The seed feeder of a farm drone has a circuit board on one side plate, out in seed and fertiliser dust, rain and sun. It needs a cover. Origin: the axis of the lower shaft, on the plate's outer face; x across, y up, z outward.
- Plate: reaches x -74 to 45 (to 68 above y 64) and y -42 to 86. It takes 2.9 mm screws at (39.5, -8), (39.5, 42), (-68, -27) and (-68, 60).
- Board: x ±29.5, y -30 to 65, top face at z 12.6. Its parts and plugs need 15 mm above it.
- Five leads arrive from the -x side, at y -13.5 to 47 and z 16, and need room to bend before their plugs.
- A foam block 78 mm long and 5 mm thick, y -22 to 56, stands inside that wall and seals round the leads.
- A foam gasket lies under the rim, 1.3 mm thick when squeezed.
- 3,000 a year; removed for repairs.

Sunlight and fertiliser point to ASA, and a five-sided box with a lead opening is a plain injection moulding. The walls are 2 mm, with 1.5° of draft and rounded top edges.

The box is not centred on the board. It reaches 32.5 mm past the board on the lead side, so that the wires can turn into their plugs behind the foam. It is 30 mm high, and on its gasket that leaves 16.7 mm over the board.

The opening for the leads is a notch 72 mm wide and 20 mm high that starts at the rim. The cover can therefore be lifted off over leads that stay connected, and the core can form the notch without a slide. The foam block overlaps it by 3 mm at each end.

Four ears take the screws. They stand outside the walls, so no screw hole opens into the sealed space. On foam alone, nothing solid stops the screws when the gasket is down to 1.3 mm: tightening crushes the foam further and bends the 2 mm ears. Each ear therefore has a foot round its hole, 7 mm across and 1.3 mm high, that stands on the plate. The feet begin 2.5 mm outside the walls. The gasket's designer is asked to let the foam reach no more than 1 mm past the walls, with none under the ears, so that it stays 1.5 mm clear of the feet.

CAD program (CadQuery, mm):

```python
"""Board cover. The rim is drawn at z 3; fitted, it stands 1.3 above the plate's outer face, so z here is 1.7 more than from that face."""

import math
import cadquery as cq

CLEAR = {3: 3.4, 4: 4.5, 5: 5.5, 6: 6.4}
THIN = 2


def lean(height, draft):
    return abs(height) * math.tan(math.radians(draft))


SIDE_T = 3
COVER_FRONT, COVER_BACK, BOARD_ROOF = -62, 33.5, 31
COVER_LOW, COVER_HIGH, COVER_R = -40, 71, 6
BOARD_COVER_EARS = [(COVER_BACK + 6, -8), (COVER_BACK + 6, 42), (COVER_FRONT - 6, -27), (COVER_FRONT - 6, 60)]
COMB_Z = 19
GASKET_GAP, EAR_FOOT_D = 1.3, 7  # the gasket's thickness when squeezed; the feet under the ears


def outline(inset):
    """The cover's rectangle with rounded corners, drawn in by inset."""
    return (
        cq.Sketch()
        .rect(COVER_BACK - COVER_FRONT - 2 * inset, COVER_HIGH - COVER_LOW - 2 * inset)
        .vertices()
        .fillet(COVER_R - inset)
    )


def cup_form(z0, z1, draft, inset, edge):
    height = z1 - inset - z0
    top = outline(inset + lean(height, draft)).moved(cq.Location(cq.Vector(0, 0, height)))
    return (
        cq.Workplane("XY", origin=((COVER_FRONT + COVER_BACK) / 2, (COVER_LOW + COVER_HIGH) / 2, z0))
        .placeSketch(outline(inset), top)
        .loft(ruled=True)
        .faces(">Z")
        .edges()
        .fillet(edge - inset)
    )


def cup(z0, z1, draft, wall, edge):
    """A moulded shell, open at z0 and shut at z1, with a rounded edge there."""
    return cup_form(z0, z1, draft, 0, edge).cut(cup_form(z0, z1, draft, wall, edge))


LEAD_NOTCH = [(-19, SIDE_T), (53, SIDE_T), (52, COMB_Z + 4), (-18, COMB_Z + 4)]

notch = (
    cq.Workplane("YZ")
    .workplane(offset=COVER_FRONT - 1.5)
    .polyline(LEAD_NOTCH)
    .close()
    .extrude(6)
    .edges("|X and >Z")
    .fillet(2)
)

ears = (
    cq.Workplane("XY", origin=(0, 0, SIDE_T))
    .pushPoints([(x - math.copysign(1.4, x), y) for x, y in BOARD_COVER_EARS])
    .rect(4.5 + 7.3, 10)
    .extrude(THIN)
    .edges("|Z")
    .fillet(0.6)
)

# feet on the plate take the screws' force and set the gasket's squeeze
foot = cq.Solid.makeCone(EAR_FOOT_D / 2 - lean(GASKET_GAP, 5), EAR_FOOT_D / 2, GASKET_GAP)
feet = (
    cq.Workplane("XY", origin=(0, 0, SIDE_T - GASKET_GAP))
    .pushPoints(BOARD_COVER_EARS)
    .eachpoint(lambda loc: foot.moved(loc))
)

holes = (
    cq.Workplane("XY", origin=(0, 0, SIDE_T - GASKET_GAP))
    .pushPoints(BOARD_COVER_EARS)
    .circle(CLEAR[3] / 2)
    .extrude(GASKET_GAP + THIN)
)

result = (
    cup(SIDE_T, BOARD_ROOF + THIN, 1.5, THIN, 3)
    .cut(notch)
    .union(ears)
    .union(feet)
    .cut(holes)
)
```
